Each gimbal has two of these shafts, so 3,000 a year, and each links a motor's rotor cup to two bearings; through the middle of one run cables. Taking the cup's floor as zero, in millimetres: a recess Ø13.6 × 0.9 lies below it, with M1.4 threads at ±1.9/±4.6 for screws with Ø2.5 × 0.5 heads (one of the two shafts is bonded instead), and the fixed windings begin only 0.2 above it. The bearings, 5 × 9 × 3, start at 0.2 and 3.7; above them come a spring washer and a collar threaded M5 × 0.35, which ends at 8.25. Up to three cables of Ø1.2, 1 and 0.7 pass through, their plugs 2 × 0.8 in section; a polyimide liner, Ø3.56 with a 0.1 wall, is bonded in that shaft's bore first and keeps them off the metal. A 20 N push can act across the axis 32.5 below the floor.

The bore and the bending load compete for a 5 mm journal. A Ø3.6 mm bore leaves Ø3.36 mm inside the liner, which passes the plugs endwise (2.15 mm across their corners), and a 0.7 mm wall. At the first bearing's centre the push gives 20 × 34.2 = 684 N·mm; over 9 mm³ that is 76 MPa, which 7075-T6 carries easily at a third of steel's weight.

The shaft is turned, and its screw holes are milled afterwards. The flange fills the 0.9 mm recess. Its four screw heads are sunk 0.5 mm, flush with the floor, because the windings pass 0.2 mm above. That leaves 0.4 mm of metal under each head.

A Ø5.8 mm shoulder, 0.2 mm high, carries only the first bearing's inner ring. From there the journal keeps one diameter, 4.99 mm, up to 8.25 mm, so both bearings slide on from the end and the collar's thread can be cut there. The bore's edges are chamfered so that the liner slides in unscraped.

The part in OpenSCAD (millimetres):

```openscad
// Motor shaft.

$fn = 96;
eps = 0.01;

CLEAR = 1.6;
HEAD_H = 0.5;
HEAD_SEAT = 2.8;
BEARING = [5, 9, 3];
BEARING_AT = [0.2, 3.7];
PILOT_PLAY = 0.03;
SHAFT_BORE = 3.6;
SHAFT_TOP = 8.25;
SHAFT_SHOULDER_D = 5.8;
SHAFT_FLANGE_D = 13.6;
SHAFT_FLANGE_T = 0.9;
SHAFT_SCREW = [1.9, 4.6];
SLIP = 0.01;

bore = SHAFT_BORE / 2;
journal = (BEARING[0] - SLIP) / 2;
shoulder = SHAFT_SHOULDER_D / 2;
flange = (SHAFT_FLANGE_D - PILOT_PLAY) / 2;
low = -SHAFT_FLANGE_T;
top = SHAFT_TOP;

module corners(x, y) {
    for (sx = [-1, 1], sy = [-1, 1])
        translate([sx * x, sy * y, 0])
            children();
}

module shaft() {
    difference() {
        rotate_extrude()
            polygon([
                [bore + 0.1, low], [flange - 0.1, low], [flange, low + 0.1], [flange, 0],
                [shoulder, 0], [shoulder, BEARING_AT[0]],
                [journal, BEARING_AT[0]], [journal, top - 0.2], [journal - 0.2, top],
                [bore + 0.1, top], [bore, top - 0.1], [bore, low + 0.1]
            ]);

        corners(SHAFT_SCREW[0], SHAFT_SCREW[1]) {
            translate([0, 0, low - eps])
                cylinder(d = CLEAR, h = SHAFT_FLANGE_T + 2 * eps);
            translate([0, 0, -HEAD_H])
                cylinder(d = HEAD_SEAT, h = HEAD_H + eps);
        }
    }
}

shaft();
```
